A robot's face should look like one dark, glossy pane, with the display and camera behind it seen only when they work. Sizes are in mm from the head's tilt axis, x sideways and z up. The head's front is 198 wide at the chin (z -34), 246 at z 76 and 176 at the crown (z 112), with corner radii of 10, 26 and 50. It is flat from 11 inside that outline, and its plastic wall is 4.3 thick. Behind lie a display window of 124 x 68 centred at z 24, a camera slot of 78 x 16 at z 79, and two microphones at x ±33, z 79, which must hear through the pane. It is touched and wiped daily, indoors; 150 a year.

The pane must pass light outward yet hide what is dark behind it, so I take smoked acrylic sheet. It is flat, which makes laser cutting enough: no tool, and edges that need no polishing. The cut leaves them stressed, though, and a cleaner with alcohol could craze them, so the panes are annealed at 80 °C for two hours and cooled slowly before they are glued in.

The outline follows the head's at a distance of 15. The face is flat only from 11 inward, so this leaves about 4 mm of flat rim all round, and the pane never has to bend over the rounded edge. It comes to about 211 x 116 and covers both windows: the camera's slot ends at z 87, the pane at z 97.

At 2 mm thick it can lie flush in a recess that still leaves 2.3 of the 4.3 mm wall behind it. Glue on that ledge holds it, so no screw shows on the face.

Two holes of 2 mm at x ±33, z 79 let sound through to the microphones and are hardly seen in the dark surface.

The part in FreeCAD (millimetres):

```python
"""Visor, drawn lying flat: y is the head's z, measured from the tilt axis, and z runs from the pane's back to its outer face."""

import FreeCAD as App
import Part
from FreeCAD import Vector

UP = Vector(0, 0, 1)
CHIN_X, CHIN_Z, TEMPLE_X, TEMPLE_Z, CROWN_X, CROWN_Z = 99, -34, 123, 76, 88, 112
VISOR_T = 2
VISOR_INSET = 15
CAMERA_Z = 79
MICROPHONE_X = 33


def through(shape, points, d, reach=8):
    holes = [Part.makeCylinder(d / 2, 2 * reach, Vector(x, y, -reach)) for x, y in points]
    return shape.cut(holes)


def head_section(inset):
    """The head seen from the front: wide at the temples, narrow at the chin."""
    points = [Vector(side * x, z, 0) for side, way in ((1, 1), (-1, -1)) for x, z in [(CHIN_X, CHIN_Z), (TEMPLE_X, TEMPLE_Z), (CROWN_X, CROWN_Z)][::way]]
    lefts = [UP.cross((b - a).normalize()) for a, b in zip(points, points[1:] + points[:1])]
    points = [p + (a + b) * (inset / (1 + a.dot(b))) for p, a, b in zip(points, lefts[-1:] + lefts, lefts)]

    # each rounded corner as its start, middle and end
    corners = []
    for p, a, b, radius in zip(points, lefts[-1:] + lefts, lefts, (10, 26, 50, 50, 26, 10)):
        r = max(radius - inset, 3)
        center = p + (a + b) * (r / (1 + a.dot(b)))
        corners.append((center - a * r, center - (a + b).normalize() * r, center - b * r))

    edges = []
    for corner, following in zip(corners, corners[1:] + corners[:1]):
        edges.append(Part.Arc(*corner).toShape())
        edges.append(Part.LineSegment(corner[2], following[0]).toShape())
    return Part.Face(Part.Wire(edges))


visor = head_section(VISOR_INSET).extrude(UP * VISOR_T)
visor = through(visor, [(MICROPHONE_X, CAMERA_Z), (-MICROPHONE_X, CAMERA_Z)], 2)  # for the microphones

result = visor
Part.show(result)
```
